A green band marks the lowest turning joint of a white collaborative arm and fills the step between the base and the link above.

Requirements:
- It surrounds a fixed round neck, 143.95 mm in diameter and 36 mm high.
- At the neck's foot it meets a shoulder 149 mm across, flush.
- The turning link above is 157 mm across and starts 0.8 mm over the neck's top. The band must meet its outline and never touch it.
- It shows a zero mark at that upper seam, readable against a triangle 7 mm wide on the link.
- It carries no load but a knock or a wiping cloth, and sees water. No fastener may show.
- 2,000 a year.

The band is a coloured skin, so I mould it in green PC-ABS and bond it to the neck. The outside follows an arc from 149 mm at the foot to 157 mm at the top. The inside opens the same way, so the core draws out upward. The wall is about 2.5 mm.

Only the lowest 3 mm fits the neck. Its bore of 144.25 mm leaves 0.15 mm all round for adhesive. Higher up the flare stands away from the neck, and eight thin ribs bridge that space and keep the band centred. They stand 0.15 mm off the neck at the foot and 0.55 mm near the top, which gives them draft.

The band ends 0.2 mm below the neck's top, so 1 mm stays free to the turning link. The zero mark is a notch 1.2 mm wide at the upper edge. It runs out within 4 mm because the flare falls away beneath it.

The space behind the flare is open at the seam and shut by adhesive at the foot. Left empty, it would trap about 22 ml of water. Notches through the foot wouldn't drain it surely: 6 mm up, the flare stands only 0.2 mm off the neck, and adhesive or dirt closes that. So once the band is bonded, and before the link above goes on, I have the space filled from above with silicone, level with the band's upper edge. That adds some 25 g and keeps the 1 mm to the turning link. The silicone is a pourable two-part alkoxy grade that bonds to plastic and aluminium without a primer. A one-part grade cures by the air's moisture and would stay soft 30 mm down, and an oxime grade can crack PC-ABS.

The part in build123d (millimetres):

```python
"""J1 ring. A flaring band, bonded to its neck at the small end and centred on it by ribs.
Once it is bonded, the space behind it is filled with two-part silicone, so that no water stands there."""

from dataclasses import dataclass
from build123d import *

BOND_PLAY = 0.05  # half of it comes off the neck's radius; RING_PLAY sets the room for adhesive


@dataclass(frozen=True)
class Ring:
    """A green ring on its neck: the radii at its small end, its middle and its large end, its length, and the end that lies at the seam."""

    small: float
    middle: float
    large: float
    length: float
    seam: str = "small"

    neck = property(lambda r: r.small - RING_WALL - BOND_PLAY / 2)


RING_WALL = 2.5
RING_RIBS = 8
RING_RIB = 1.5
RING_LAND = 3
RING_PLAY = 0.3  # on the neck's diameter, filled with adhesive
RING_GAP = 0.2  # by which its large end stays below the neck's top
J1_RING = Ring(74.5, 75.5, 78.5, 36, "large")
MARK_L = 4
MARK_DEPTH = 0.4
TICK_W, TICK_DRAFT = 1.2, 3  # on a ring the mark is a tick, open at the seam


def ring_wall(r, inset=0):
    return [(r.small - inset, 0), (r.middle - inset, r.length / 2), (r.large - inset, r.length)]


def ring_tick(r):
    """The ring's zero mark, on its +x side. At the large end it tapers, as the mould's halves shut on each other round it."""
    floor, z, length, draft = (r.small - MARK_DEPTH, 0, MARK_L, 0) if r.seam == "small" else (r.large - 2 * MARK_DEPTH, r.length - RING_GAP, -MARK_L, TICK_DRAFT)
    with BuildPart(mode=Mode.PRIVATE) as tick:
        with BuildSketch(Plane((floor, 0, z))):
            Rectangle(2, TICK_W, align=(Align.MIN, Align.CENTER))
        extrude(amount=length, taper=draft)
    return tick.part


r = J1_RING

bore = r.neck + RING_PLAY / 2
with BuildPart() as part:
    with BuildSketch(Plane.XZ):
        with BuildLine():
            ThreePointArc(*ring_wall(r))
            Line((r.large, r.length), (r.large - RING_WALL, r.length))
            ThreePointArc((r.large - RING_WALL, r.length), (r.middle - RING_WALL, r.length / 2), (bore, RING_LAND))
            Polyline((bore, RING_LAND), (bore, 0), (r.small, 0))
        make_face()
    revolve(axis=Axis.Z)
    split(bisect_by=Plane.XY.offset(r.length - RING_GAP), keep=Keep.BOTTOM)
    add(ring_tick(r), mode=Mode.SUBTRACT)
    if r.large - r.small > 2:
        with BuildPart(mode=Mode.PRIVATE) as rib:
            for z, inner, outer, thick in ((RING_LAND + 1, bore, bore + 1, RING_RIB), (r.length - 1, bore + 0.4, r.large - RING_WALL + 0.3, RING_RIB - 0.6)):
                with BuildSketch(Plane.XY.offset(z)):
                    with Locations(((inner + outer) / 2, 0)):
                        Rectangle(outer - inner, thick)
            loft(ruled=True)
        with PolarLocations(0, RING_RIBS, 180 / RING_RIBS):
            add(rib.part)

result = part.part
```
